Four of these hold the removable plastic parts that enclose the rollers of a rice machine, so we need 2,000 a year. Datum is the washed front face of a 3 mm steel wall, positive toward the user.

Behind the wall is a 16 mm aluminium plate with an M6 thread; the wall's own hole is 6.4 mm. In front, a 17 mm plate and then a 42 mm guide slide on by hand, both with 12.2 mm openings. A 6 mm cover plate with 5.5 mm slots closes the stack and is held by an M5 x 12 thumb screw on the axis.

The plastic grows when warm and must not be crushed by that screw. The stud also clamps the wall to the plate. It stays on the machine for years, wiped daily, with vinegar and salt about.

The stack of plate and guide is 17 + 42 = 59 mm, so the stud's 12 mm body is 59 mm long. The cover plate then seats on the stud's end, and the thumb screw clamps it there and not on the stack. Warmed by 20 K, the plastic grows about 0.2 mm past the stud, 0.3 % of its length, so the squeeze stays slight.

At the rear an M6 thread reaches 15 mm back, giving 12 mm in the aluminium. A 4.6 mm neck behind the shoulder clears the thread's run-out, so the 12 mm shoulder pulls flat against the wall round its 6.4 mm hole.

The tip has 9 mm of M5 thread; the screw uses 6 mm after passing the cover plate. A 4 mm cross hole at 42 mm takes a tommy bar for tightening and is hidden inside the guide in use. The stud is turned from 12 mm bright bar, so the long diameter needs no cut. As drawn the bar is 303, which turns easily, but its sulphides start pits where salt and vinegar stand. So it misses the need to last for years, and the bar must change to 316L of the same size. Chamfers help the parts slide on.

The model, in build123d:

```python
"""Guide stud."""

from functools import cache
from build123d import *

POCKET_R = 105
WALL_Y = 143
ROLLER_L, ROLLER_PLAY = 41, 0.5
CHANNEL = ROLLER_L + 2 * ROLLER_PLAY  # between the roller plates: the length of a portion
BACK_GUIDE_T = WALL_Y - POCKET_R - CHANNEL / 2


def at_z(z):
    return Plane.XY.offset(z)


def at_x(x):
    """Sketch plane with coordinates y, z that looks toward the right."""
    return Plane.YZ.offset(x)


def outline(points, plane=Plane.XY):
    """A closed polygon; a third number rounds that corner."""
    with BuildSketch(plane) as sketch:
        with BuildLine():
            Polyline(*[p[:2] for p in points], close=True)
        make_face()
        for p in points:
            if len(p) > 2 and p[2]:
                fillet(sketch.vertices().sort_by_distance((p[0], p[1], 0))[0], p[2])
    return sketch.sketch


def discs(points, d, plane=Plane.XY):
    with BuildSketch(plane) as sketch:
        with Locations(*points):
            Circle(d / 2)
    return sketch.sketch


def raise_from(sketch, plane, amount, mode=Mode.ADD):
    """Extrudes a sketch that was drawn on XY from that plane, along its normal."""
    extrude(plane * sketch, amount, dir=plane.z_dir, mode=mode)


def sink(sketch, plane, depth):
    """Cuts a sketch that was drawn on XY into the face at that plane."""
    raise_from(sketch, plane, -depth, Mode.SUBTRACT)


def turn(profile, mode=Mode.ADD, at=Location()):
    """Revolves a list of (radius, z) about the z axis of a location."""
    revolve(at * outline(profile, Plane.XZ), Axis.Z.located(at), mode=mode)


def drill(points, d, plane, depth, point=False):
    """Holes into the face at that plane; with point, they end in the drill's cone."""
    if not point:
        return sink(discs(points, d), plane, depth)
    for p in points:
        turn([(0, 0), (d / 2, 0), (d / 2, -depth), (0, -depth - 0.3 * d)], Mode.SUBTRACT, plane.location * Pos(*p))


PITCH = {3: 0.5, 4: 0.7, 5: 0.8, 6: 1, 8: 1.25, 10: 1.5}


def tap(points, d, plane, depth):
    """Blind tapped holes, drilled three pitches deeper than their thread."""
    drill(points, d - PITCH[d], plane, depth + 3 * PITCH[d], point=True)
    drill(points, d, plane, depth)


def stepped(*steps, lead=0.5):
    """Profile of a shaft from (diameter, from, to) steps, with a lead-in at both ends."""
    edge = [p for d, a, b in steps for p in ((d / 2, a), (d / 2, b))]
    (r0, z0), (r1, z1) = edge[0], edge[-1]
    return [(0, z0), (r0 - lead, z0), (r0, z0 + lead), *edge[1:-1], (r1, z1 - lead), (r1 - lead, z1), (0, z1)]


STUD_L = BACK_GUIDE_T + CHANNEL
STUD_THREAD = 9
TOMMY_Z = 42


@cache
def make_guide_stud():
    """Screws through the food wall into the bearing plate, and takes a thumb screw at its tip."""
    with BuildPart() as stud:
        turn(stepped((6, -15, -2.5), (4.6, -2.5, 0), (12, 0, STUD_L), lead=0.7))
        tap([(0, 0)], 5, at_z(STUD_L), STUD_THREAD)
        drill([(0, TOMMY_Z)], 4, at_x(6), 12)  # for a tommy bar
    return stud.part


result = make_guide_stud()
```
